Gloved fingers must be able to open and close a drone's hatches, so each M3 x 12 cap screw (head 5.5 mm across, 3 mm high) gets a grip fixed to it. The screw clamps a hatch 1.2 mm thick to a threaded insert 4 mm long, whose top lies up to 1 mm below the hatch. Five go on every aircraft, 1,000 a year, out in rain and sun.

A grip round a standard screw leaves the thread in steel. The plastic takes the fingers' turning load and, in the floor under the head, the screw's clamping force: tightened to 0.1 N m, about 0.1 / (0.2 x 0.003) = 170 N on 15.7 mm2, or 11 MPa, well under PETG's yield of some 45 MPa at room temperature. In the sun the floor still creeps and the clamp slackens, so the screw has a nylon patch against backing out, and each knob is tightened again before a flight. PETG suits the weather, and the knob prints standing on its seat, with no support.

- The head rests on a floor 5.6 mm high. That leaves 12 - 5.6 = 6.4 mm of screw below the knob: 1.2 for the hatch, 1 for the gap, 4 for the full insert and 0.2 to spare.
- The head's pocket is 5.6 mm wide, close enough for glue to lock screw and knob together. The shank's hole is 3.2 mm.
- At 11 mm across and 9 mm high there is enough to turn, and little stands in the airstream.
- Twelve flutes 0.5 mm deep give grip in the wet and leave 2.2 mm of wall round the head.
- The top edge has a 1 mm chamfer.

The part in build123d (millimetres):

```python
"""Knob. A fluted grip round the head of an M3 cap screw."""

from build123d import *

LOW = (Align.CENTER, Align.CENTER, Align.MIN)
KNOB_D, KNOB_H, KNOB_FLOOR, KNOB_FLUTES = 11, 9, 5.6, 12

with BuildPart() as knob:
    Cylinder(KNOB_D / 2, KNOB_H, align=LOW)
    chamfer(knob.edges().group_by(Axis.Z)[-1], 1)
    with PolarLocations(KNOB_D / 2 + 0.3, KNOB_FLUTES):
        Cylinder(0.8, KNOB_H, align=LOW, mode=Mode.SUBTRACT)
    with Locations((0, 0, KNOB_H)):
        CounterBoreHole(1.6, 2.8, KNOB_H - KNOB_FLOOR)

result = knob.part
```
